Left side member of a cargo drone's frame, 300 a year, used in rain and dust. Datum: its centre; x outward, y aft, z up, in mm.

- End brackets grip top and bottom in forks 59.1 high, |y| 195 to 273. M4 screws: x ±7, |y| 208 and 262, both faces. Bracket wall at x 15.05; cross members stop against x -15.
- On top: M3 at x ±8, y -53, 23, 99; M4 at x -2 and 8, y -120 and 166; M4 at x 0, y 243.
- Outside: clips, M4 at |y| 116.5 and 143.5, z ±18.
- Below: leg sockets with M5 threads at x -6.1, |y| 150, and x 5.6, |y| 175.5.
- Arm leads enter outside at |y| 197, from a 36 bore slanted 22°. Pack leads enter inside at y -37, z 3, stacked 35 high, past a rubber edging 1.5 thick. Leads pass both ends of the beam in rubber bungs that fill the hollow.
- Bending at mid-length: 360 N m, lifting the ends.

Most neighbours screw into this beam, and leads must run inside it, so I choose a hollow 6061 extrusion, 60 x 30 mm and 546 mm long. The flanges are 5 mm and the outer wall 4 mm, enough for M4 threads without inserts. The inner wall carries no threads and stays at 2.5 mm.

The ends are milled to 59 mm, with a 0.8 mm lead-in, to enter the 59.1 mm forks. The extruded height alone would not hold that fit.

Round 42 mm ports let the slanted arm leads in. The pack leads get a 42 x 40 mm slot in the thin wall. Where it passes two of the M3 threads, the section modulus is about 7,700 mm³, so 360 N m gives 47 MPa.

The leg screws' heads sit inside on the lower flange. A 10.2 mm hole above each lets head and driver through. Rain gets in there too. With the beam's ends plugged, it would stand 4 mm deep, up to the ports' lower edge, so two 5 mm holes in the lower flange, at x 0, y ±80, drain it. The section modulus there is about 8,600 mm³, still more than at the slot.

CAD program (OpenSCAD, mm):

```openscad
// Left beam.

$fn = 96;
eps = 0.1;

BOTH = [1, -1];
CORNERS = [[1, -1], [1, 1], [-1, 1], [-1, -1]];
CLEAR_M5 = 5.5;
WHEELBASE = 2320;
DIAGONAL_ANGLE = 28;
AXIS_Z = 560;
SWEEP = 22;
LONG_ARM = 860;
ROOT_X = WHEELBASE / 2 * cos(DIAGONAL_ANGLE) - LONG_ARM * cos(SWEEP);
ROOT_Y = WHEELBASE / 2 * sin(DIAGONAL_ANGLE) - LONG_ARM * sin(SWEEP);
BEAM_W = 30;
BEAM_H = 60;
BEAM_WALL = 2.5;
BEAM_R = 3;
// top and bottom, and one wall: they take a thread, or a bolt's pull without a spacer
BEAM_FLANGE = 5;
THICK_WALL = 4;
// the beams' ends are milled to fit the brackets' forks
LAND_H = 59;
LAND_R = 6.5;
LEAD_IN = 0.8;
BEAM_X = 154;
FRAME_Y = 273;
BEAM_OUT = BEAM_X + BEAM_W / 2;
CHEEK_Y = 195;
CHEEK_SCREWS = [for (y = [208, 262], x = [147, 161]) [x, y]];
WELL_AT = [BEAM_X, 243];
CABLE_PORT_Y = ROOT_Y - (ROOT_X - BEAM_OUT + THICK_WALL) * tan(SWEEP);
CABLE_PORT_D = 42;
LEAD_SLOT = [42, 40, 7];  // pack leads enter a side beam: length, height, corner radius
LEAD_SHIFT = 7;
LEAD_Z = 3;
CLIP_Y = 130;
CLIP_SCREWS = [for (c = CORNERS) [c[0] * 18, c[1] * 13.5]];  // over z and y
BAY_Y = 23;
GUIDE_OFFSET = 143;
GUIDE_SCREWS = [152, 162];
SOCKET_OFFSET = 67;
PLATE_SCREWS = [for (x = [146, 162], y = [-76, 0, 76]) [x, BAY_Y + y]];
RAKE = 18;
LEG_TOP = [152.5, 160, AXIS_Z - BEAM_H / 2];
SKID_X = 229;
BOOT_D = 42;
SPLAY = atan2(SKID_X - LEG_TOP[0], LEG_TOP[2] - BOOT_D / 2);
SOCKET_SCREWS = [-11, 17];
DRAIN_Y = 80;  // for rain that enters above the leg screws
DRAIN_D = 5;

LEG_WAY = [cos(RAKE) * sin(SPLAY), sin(RAKE)];  // seen from above
LEG_HEADING = LEG_WAY / norm(LEG_WAY);
LEG_SCREWS = [for (reach = SOCKET_SCREWS) [LEG_TOP[0], LEG_TOP[1]] + LEG_HEADING * reach];

SIDE_LANDS = [CHEEK_Y - 1, FRAME_Y];
LEAD_SLOT_Y = BAY_Y - SOCKET_OFFSET + LEAD_SHIFT;


module rounded_rectangle(width, height, radius) {
    offset(r = radius)
        square([width - 2 * radius, height - 2 * radius], center = true);
}


// Over x and z, the thick wall toward +x. All four beams come from one die.
module beam_section() {
    difference() {
        rounded_rectangle(BEAM_W, BEAM_H, BEAM_R);
        translate([(BEAM_WALL - THICK_WALL) / 2, 0])
            rounded_rectangle(BEAM_W - BEAM_WALL - THICK_WALL, BEAM_H - 2 * BEAM_FLANGE, BEAM_R - BEAM_WALL);
    }
}


// What is milled from top and bottom of both ends of a beam, over y and z.
module beam_lands(start, end) {
    land = LAND_H / 2;
    near = start - LAND_R;
    far = end + 4 * LAND_R;
    for (y = [0, 1], z = [0, 1])
        mirror([y, 0]) mirror([0, z])
            offset(r = LAND_R) offset(delta = -LAND_R)
                polygon([
                    [near, land],
                    [end - LEAD_IN, land],
                    [end + LAND_R, land - LEAD_IN - LAND_R],
                    [far, land - LEAD_IN - LAND_R],
                    [far, land + 3 * LAND_R],
                    [near, land + 3 * LAND_R]
                ]);
}


module beam_blank(lands) {
    difference() {
        rotate([90, 0, 0])
            linear_extrude(2 * lands[1], center = true)
                beam_section();
        rotate([90, 0, 90])
            linear_extrude(2 * BEAM_W, center = true)
                beam_lands(lands[0], lands[1]);
    }
}


// A hole through the top (end = 1) or the bottom flange (end = -1).
module upright(x, y, end, d) {
    flange = BEAM_FLANGE + 1;
    face = (abs(y) > CHEEK_Y ? LAND_H : BEAM_H) / 2;
    translate([x - BEAM_X, y, end * (face + (eps - flange) / 2)])
        cylinder(d = d, h = flange + eps, center = true);
}


module side_beam_holes() {
    wall = THICK_WALL + 1;

    for (p = PLATE_SCREWS)
        upright(p[0], p[1], 1, 3);
    upright(WELL_AT[0], WELL_AT[1], 1, 4);
    for (end = BOTH) {
        for (p = CHEEK_SCREWS, face = BOTH)
            upright(p[0], end * p[1], face, 4);
        for (x = GUIDE_SCREWS)
            upright(x, BAY_Y + end * GUIDE_OFFSET, 1, 4);
        for (p = LEG_SCREWS) {
            upright(p[0], end * p[1], 1, 10.2);  // the upper hole lets screw and driver in
            upright(p[0], end * p[1], -1, CLEAR_M5);
        }
        for (p = CLIP_SCREWS)
            translate([BEAM_W / 2 - wall, end * CLIP_Y + p[1], p[0]])
                rotate([0, 90, 0])
                    cylinder(d = 4, h = wall + eps);
        upright(BEAM_X, end * DRAIN_Y, -1, DRAIN_D);
    }
}


// The cable ways through the outer and the inner wall.
module side_beam_windows() {
    for (end = BOTH)
        translate([0, end * CABLE_PORT_Y, 0])
            rotate([0, 90, 0])
                cylinder(d = CABLE_PORT_D, h = BEAM_W);
    translate([-BEAM_W, LEAD_SLOT_Y, LEAD_Z])
        rotate([90, 0, 90])
            linear_extrude(BEAM_W)
                rounded_rectangle(LEAD_SLOT[0], LEAD_SLOT[1], LEAD_SLOT[2]);
}


difference() {
    beam_blank(SIDE_LANDS);
    side_beam_windows();
    side_beam_holes();
}
```
